- An upright at the outer side of a robot's axle: it carries wishbones and shocks and ties floor to deck.
- Datum: axle's centre on the ground; x across, y away from the robot's middle, z up.
- Gearbox face at y 41: M5 at (±20, z 158 and 206), 5 mm dowels at (±28, z 199).
- Floor top at z 143: M6 from below at (±45, y 63). Deck underside at z 308.5: M6 from above at (±100, y 24).
- 6 mm hinge pins along y: lower (±89, z 148), upper (±85, z 240). The lower arm's crossbar starts 13 outboard of its pin.
- Shock bolts, M8, from the gearbox side: (±126, z 281), 0.8 kN each.
- A kerb pushes 0.8 kN along a lower pin, at the arm's outer end 134 mm outboard of it; a spacer on the pin passes a third to a twin plate, 86 mm away between mid-planes.
- On the front axle, a servo plate: M5 at (±27, z 238).
- Wet, gritty; 400 a year.

Everything lies near one plane, so one folded sheet joins it: 4 mm S355, laser-cut and powder coated. The foot turns outward onto the floor and the top lip turns back under the deck. Both carry clinch nuts, since their screws come from the far side.

The lower hinge ear decides the strength. About 0.53 kN stays in it and bends it across the sheet, 14 mm above the pin, where it is some 22 mm wide: 530 × 14 / (22 × 4² / 6) = 126 MPa on average. The push also tries to swing the arm, which pulls the ear sideways with 0.8 × 134 / 86 = 1.25 kN and adds 1250 × 14 / (4 × 22² / 6) = 54 MPa at its edge: 180 MPa together. A sharp notch beside the foot would multiply that, so the relief there has 10 mm radii. The peak is still to be tested against the yield of 355 MPa.

The lower ear ends 8 mm outboard of its pin, clear of the arm's crossbar. Hinge and dowel holes are reamed after folding, so the bends can't shift them. The shock holes are tapped M8 in the sheet, with a spare pair at x ±107. There is also a window, 90 × 32 mm, in the middle.

The model, in CadQuery:

```python
"""Outer tower."""

import math
import cadquery as cq

FLOOR_Z, FLOOR_T = 138, 5
FLOOR_TOP = FLOOR_Z + FLOOR_T
SKIN = 2                                         # body panels, and their inside bend radius
TOP_Z = 365
TUBE_H = 50
RIVET_NUT_FLANGE = 1.5
DECK_T = 3
FRAME_TOP = TOP_Z - SKIN - RIVET_NUT_FLANGE
DECK_TOP = FRAME_TOP - TUBE_H
DECK_Z = DECK_TOP - DECK_T
TOWER_T, TOWER_IN, TOWER_X, TOWER_NECK, TOWER_BEAM_Z = 4, 41, 135, 78, 272
TOWER_OUT = TOWER_IN + TOWER_T
TOWER_FOOT, TOWER_LIP_Y = (56, 76), 12           # half width and reach of the foot; edge of the top flange
TOWER_RELIEF = (74, 162, 10)                     # outer corner, top and radius of the arch between foot and lower hinge ear
FOOT_SCREW, FRAME_SCREW = (45, 63), (100, 24)
TOWER_WINDOW = (45, 254, 286)
SHOCK_TOP, SHOCK_SPARE_X = (126, 281), 107
TOWER_DOWEL, TOWER_DOWEL_AT = (5, 10), (28, 17)  # diameter and length; x, and height above DIFF_Z
LOWER_PIN = (89, 148)
HINGE_D = 6
UPPER_PIN = (85, 240)
DIFF_Z = 182
HOUSING_SCREWS = [(sx * 20, sz * 24) for sx in (1, -1) for sz in (1, -1)]
SERVO_PLATE_Z = 233
SERVO_PLATE_T = 10
SERVO_EDGE_X = 27
CLEAR = {3: 3.4, 4: 4.5, 5: 5.5, 6: 6.6, 8: 9}
CLINCH_HOLE = {4: 5.4, 5: 6.4, 6: 8.7}
SERVO_EDGE_Z = SERVO_PLATE_Z + SERVO_PLATE_T / 2

BEND_IN, BEND_OUT = TOWER_T, 2 * TOWER_T         # inside and outside radius of the folds
FOOT_TOP = FLOOR_TOP + TOWER_T


def both_sides(corners):
    """Corners of one half, and the same mirrored in x."""
    return [*corners, *((-x, y) for x, y in reversed(corners))]


# upright plate, between the two bends
(lx, lz), (ux, uz), (foot_x, foot_y), (relief_x, relief_z, relief_r) = LOWER_PIN, UPPER_PIN, TOWER_FOOT, TOWER_RELIEF
foot_bend_z = FOOT_TOP + BEND_IN
lip_bend_z = DECK_Z - BEND_OUT
rounded = [(foot_x, relief_z, relief_r), TOWER_RELIEF, (lx - 8, lz - 8, 6), (lx + 8, lz - 8, 7),
           (ux + 8, uz + 6, 7), (TOWER_NECK, uz + 18, 8), (TOWER_NECK, TOWER_BEAM_Z, 8), (TOWER_X, TOWER_BEAM_Z, 8)]
half = [(foot_x, foot_bend_z), *((x, z) for x, z, _ in rounded), (TOWER_X, lip_bend_z)]

front = cq.Workplane(cq.Plane(origin=(0, TOWER_OUT, 0), xDir=(-1, 0, 0), normal=(0, 1, 0)))
plate = front.polyline(both_sides(half)).close().extrude(-TOWER_T)
for x, z, radius in rounded:
    for sx in (1, -1):
        corner = cq.selectors.NearestToPointSelector((sx * x, TOWER_OUT - TOWER_T / 2, z))
        plate = plate.edges(corner).fillet(radius)

window_x, window_z0, window_z1 = TOWER_WINDOW
window = (
    front.center(0, (window_z0 + window_z1) / 2)
    .rect(2 * window_x, window_z1 - window_z0)
    .extrude(-TOWER_T)
    .edges("|Y").fillet(8)
)

dowel_x, dowel_z = TOWER_DOWEL_AT
dowel_d = TOWER_DOWEL[0] + 0.03
plate = (
    plate.cut(window)
    .copyWorkplane(front)
    .pushPoints(both_sides([(SERVO_EDGE_X, SERVO_EDGE_Z)]) + [(x, DIFF_Z + z) for x, z in HOUSING_SCREWS])
    .hole(CLEAR[5])
    .copyWorkplane(front)
    .pushPoints(both_sides([SHOCK_TOP, (SHOCK_SPARE_X, SHOCK_TOP[1])]))
    .hole(8)
    .copyWorkplane(front)
    .pushPoints(both_sides([LOWER_PIN, UPPER_PIN]))
    .cskHole(HINGE_D, HINGE_D + 0.6, 90)
    .copyWorkplane(front)
    .pushPoints(both_sides([(dowel_x, DIFF_Z + dowel_z)]))
    .cskHole(dowel_d, dowel_d + 0.6, 90)
)

# top flange with its bend
c45 = math.cos(math.radians(45))
lip_bend_y = TOWER_OUT - BEND_OUT
lip = (
    cq.Workplane("YZ", origin=(-TOWER_X, 0, 0))
    .moveTo(TOWER_OUT, lip_bend_z)
    .threePointArc((lip_bend_y + BEND_OUT * c45, lip_bend_z + BEND_OUT * c45), (lip_bend_y, DECK_Z))
    .lineTo(TOWER_LIP_Y, DECK_Z)
    .lineTo(TOWER_LIP_Y, DECK_Z - TOWER_T)
    .lineTo(lip_bend_y, DECK_Z - TOWER_T)
    .threePointArc((lip_bend_y + BEND_IN * c45, lip_bend_z + BEND_IN * c45), (TOWER_IN, lip_bend_z))
    .close()
    .extrude(2 * TOWER_X)
    .edges("|Z").fillet(4)
    .copyWorkplane(cq.Workplane("XY", origin=(0, 0, DECK_Z)))
    .pushPoints(both_sides([FRAME_SCREW]))
    .hole(CLINCH_HOLE[6])
)

# foot with its bend
foot_bend_y = TOWER_OUT + BEND_IN
foot = (
    cq.Workplane("YZ", origin=(-foot_x, 0, 0))
    .moveTo(TOWER_OUT, foot_bend_z)
    .threePointArc((foot_bend_y - BEND_IN * c45, foot_bend_z - BEND_IN * c45), (foot_bend_y, FOOT_TOP))
    .lineTo(foot_y, FOOT_TOP)
    .lineTo(foot_y, FLOOR_TOP)
    .lineTo(foot_bend_y, FLOOR_TOP)
    .threePointArc((foot_bend_y - BEND_OUT * c45, foot_bend_z - BEND_OUT * c45), (TOWER_IN, foot_bend_z))
    .close()
    .extrude(2 * foot_x)
    .edges("|Z").fillet(4)
    .copyWorkplane(cq.Workplane("XY", origin=(0, 0, FOOT_TOP)))
    .pushPoints(both_sides([FOOT_SCREW]))
    .hole(CLINCH_HOLE[6])
)

result = plate.union(lip).union(foot)
```
